Behind the trailing rubber lip of a robot's squeegee, something must press the lip evenly against its holder. The lip is 2 mm thick and stands from the floor to 23 mm, where a flange overhangs it; its rear face is curved to a radius of 1,611 mm over 8.63 degrees each side of the middle. The holder's wall ends 9 mm above the floor, and the lip bends backward below it as the robot drives. Eight M4 bolts with 7.6 mm heads come from the rear at 16 mm height, 2.3 degrees apart and evenly about the middle. The part is always wet, and is taken off whenever a lip is changed. Yearly need: 2,000.

Between bolts 65 mm apart, rubber alone would gape and leak air. A stainless strip, 1.5 mm thick and 12 mm high, spreads the clamping. If it bows by 0.1 mm between two bolts, it still presses with about 1.4 N/mm, or some 90 N a bay.

It is laser-cut flat with eight 4.5 mm holes on its middle line, then rolled to the lip's radius, so that the bolts needn't pull it into shape. At 2,000 a year neither step needs a special tool.

The strip stands from 10 to 22 mm. Its top clears the flange by 1 mm, and its lower edge is the line over which the lip bends, 10 mm above the floor. Left square from the laser, that edge would cut into the lip, and into fingers when a lip is changed. So all edges round the strip are rounded by 0.3 mm, and the holes deburred, after the laser cutting and before the strip is rolled. The ends reach 16 mm past the last bolts, to the lip's full width.

CAD program (CadQuery, mm):

```python
"""Rear strip. The origin is on the floor, 262 mm ahead of the middle of the lip's rear face; X points forward, Z up."""

import math
import cadquery as cq

BLADE_X = -251
BLADE_R = 1600
BLADE_Y = 240
BLADE_BOLT_Z = 16
BLADE_BOLT_STEP = 2.3

BLADE_CENTRE, BLADE_SPAN = cq.Vector(BLADE_X + BLADE_R, 0, 0), math.degrees(math.asin(BLADE_Y / BLADE_R))
BLADE_BOLTS = [(k + 0.5) * BLADE_BOLT_STEP for k in range(-4, 4)]
STRIP = (11.2, 1.5, 10, 22)
EDGE_R = 0.3  # the lip bends over the lower edge, and fingers hold the others


def across_blade(angle, u, z):
    """A place on the arc, and the way to the rear there."""
    way = cq.Vector(-math.cos(math.radians(angle)), math.sin(math.radians(angle)), 0)
    return BLADE_CENTRE + way * (BLADE_R + u) + cq.Vector(0, 0, z), way


hole = 4.5

u, t, z0, z1 = STRIP
part = (
    cq.Workplane("XZ")
    .center(-BLADE_R - u - t / 2, (z0 + z1) / 2)
    .rect(t, z1 - z0)
    .revolve(
        2 * BLADE_SPAN,
        (BLADE_R + u + t / 2, 0, 0),
        (BLADE_R + u + t / 2, 1, 0),
    )
    .rotate((0, 0, 0), (0, 0, 1), -BLADE_SPAN)
    .translate(BLADE_CENTRE)
    .edges()
    .fillet(EDGE_R)  # before the holes, which are only deburred
)

for a in BLADE_BOLTS:
    at, way = across_blade(a, -20, BLADE_BOLT_Z)
    plane = cq.Plane(origin=at, xDir=(0, 0, 1), normal=way)
    part = part.cut(cq.Workplane(plane).circle(hole / 2).extrude(40))

result = part
```
